Where the cord enters our pool cleaner we need a cover that also takes the cord's pull: 100 N upward, when someone hauls the cleaner out.

Take the centre of the roof's hole as datum, with z up from the flat roof. The hole is 26 mm across. The roof has pilots for two 3.5 mm screws, 42 mm either side of the centre. A rubber gasket, 1.3 mm thick when squeezed, lies on the roof.

The cord's moulded plug is 15.6 mm across and stands upright in the hole. Its soft mouth ends 22.8 mm above the roof. A horseshoe, 20 mm across and 2.9 thick, is snapped onto the plug's neck with its upper face at z 4.3; the pull arrives there. The horseshoe covers about two thirds of a circle.

It sits in full sun and chlorinated water. 20,000 a year.

The pull has to go from the horseshoe to two screws, so I hang a tube inside a dome. The tube's end stands 3 mm above the seat, right over the horseshoe. Its bore is 16 mm at the top, which guides the 15.6 mm plug, and its outside is about 20. That leaves some 66 mm² of contact, so 100 N presses with 1.5 MPa.

The dome is a 24 mm radius ball with a 2.5 mm wall, cut flat level with the plug's mouth. Being round, it gives a slack cord little to catch on.

A 3 mm plate, 106 long, carries the pull out to the screws; the gasket bears only their clamping. It tapers toward the screws, where pads make it 4.2 thick. Each screw carries 50 N. At the ball's edge, 18 mm from the screw, that bends the plate with some 12 MPa, and ASA yields at about 40.

Moulded ASA suits the sun and the number. The hollow and the tube open downward and the rest upward, so a two-part mould without slides is enough.

The part in build123d (millimetres):

```python
"""Cord dome."""

import functools
import math
from build123d import *

WALL = 2.5
RIB_DRAFT = 0.6
LEAST_DRAFT = 0.55
BOSS_D = 7.5
CLEAR_D = 3.9
RUBBER_T = 1.5
SQUEEZE = 0.2
HOUSING_HIGH = (45, 123.5, 266.5)
DOME_R = 24
DOME_Z = 267
DOME_PLATE = (26, 12.5, 53)
DOME_SCREW_Y = 42
DOME_PLATE_T = 3
DOME_SEAT = HOUSING_HIGH[2] + RUBBER_T - SQUEEZE
DOME_TOP, DOME_TIER, DOME_PAD_D, DOME_HOLE_D = 289.3, 1.2, 12, 16
ANCHOR_D = 20
ANCHOR_T = 3
CUT, KEEP = Mode.SUBTRACT, Mode.INTERSECT
FAR = 300


def slope(degrees):
    return math.tan(math.radians(degrees))


def rod(start, end, d, d_end=None):
    """A round bar, or a cone, between two points."""
    way = Vector(end) - Vector(start)
    plane = Plane(start, z_dir=way)
    return Solid.make_cone(d / 2, d_end / 2, way.length, plane) if d_end else Solid.make_cylinder(d / 2, way.length, plane)


def post(x, y, tip, root, d=BOSS_D, draft=RIB_DRAFT):
    """An upright boss or core pin, d across at its tip."""
    return rod((x, y, tip), (x, y, root), d, draft and d + 2 * abs(root - tip) * slope(draft))


def hole(x, y, z0, z1, d):
    return rod((x, y, z0), (x, y, z1), d)


def outline(points, plane=Plane.XY):
    """A face through the corners (u, v), or (u, v, radius) where they are rounded."""
    face = Face(Wire.make_polygon([p[:2] for p in points]))
    for p in points:
        if len(p) > 2 and p[2] > 0:
            face = face.fillet_2d(p[2], [min(face.vertices(), key=lambda v: math.dist((v.X, v.Y), p[:2]))])
    return plane.location * face


def slab(x0, x1, y0, y1, tip, root, draft=0, r=0):
    """A block or rib that has the given plan at its tip and widens toward its root."""
    (x0, x1), (y0, y1) = sorted((x0, x1)), sorted((y0, y1))
    high = abs(root - tip)
    g0, g1 = (high * slope(draft) * (z == root) for z in sorted((tip, root)))
    base = Plane((x0 - g0, y1 + g0, min(tip, root)), x_dir=(1, 0, 0), z_dir=(0, -1, 0))
    block = Solid.make_wedge(x1 - x0 + 2 * g0, high, y1 - y0 + 2 * g0, g0 - g1, g0 - g1, x1 - x0 + g0 + g1, y1 - y0 + g0 + g1, base)
    return block.fillet(r, [e for e in block.edges() if abs((e @ 0 - e @ 1).Z) > high / 2]) if r else block


def mirrored(half):
    """A symmetric outline from its right half."""
    return [*half, *[(-p[0], *p[1:]) for p in half[::-1]]]


DOME_CORNERS = mirrored([(DOME_PLATE[1], -DOME_PLATE[2], 3), (DOME_PLATE[0], 0, 40), (DOME_PLATE[1], DOME_PLATE[2], 3)])


@functools.cache
def make_cord_dome():
    """Z is 0 at the seat on the squeezed gasket, 1.3 above the roof; the screws lie along Y. The tube inside guides the cord's plug, and takes the cord's pull from the horseshoe (ANCHOR) under it."""
    centre, tier = DOME_Z - DOME_SEAT, DOME_PLATE_T + DOME_TIER
    with BuildPart() as room:
        with Locations((0, 0, centre)):
            Sphere(DOME_R - WALL)
        add(post(0, 0, ANCHOR_T, DOME_R, ANCHOR_D + 0.2), mode=CUT)
    with BuildPart() as dome:
        with Locations((0, 0, centre)):
            Sphere(DOME_R)
        add(slab(-FAR, FAR, -FAR, FAR, DOME_PLATE_T / 2, DOME_TOP - DOME_SEAT), mode=KEEP)
        with BuildSketch():
            add(outline(DOME_CORNERS))
        extrude(amount=DOME_PLATE_T, taper=2)
        with BuildSketch():  # the collar, drawn out to the screws' pads
            Circle(DOME_R + 0.4)
            add(outline(mirrored([(DOME_PAD_D / 2, -DOME_SCREW_Y), (DOME_R - 4, 0), (DOME_PAD_D / 2, DOME_SCREW_Y)])))
        extrude(amount=tier - 0.4)
        add([post(0, s * DOME_SCREW_Y, tier, 1, DOME_PAD_D, 5) for s in (-1, 1)])
        add(room.part, mode=CUT)
        add([post(0, 0, DOME_R, 0, DOME_HOLE_D, LEAST_DRAFT), *[hole(0, s * DOME_SCREW_Y, 0, 5, CLEAR_D) for s in (-1, 1)]], mode=CUT)
    return dome.part


result = make_cord_dome()
```
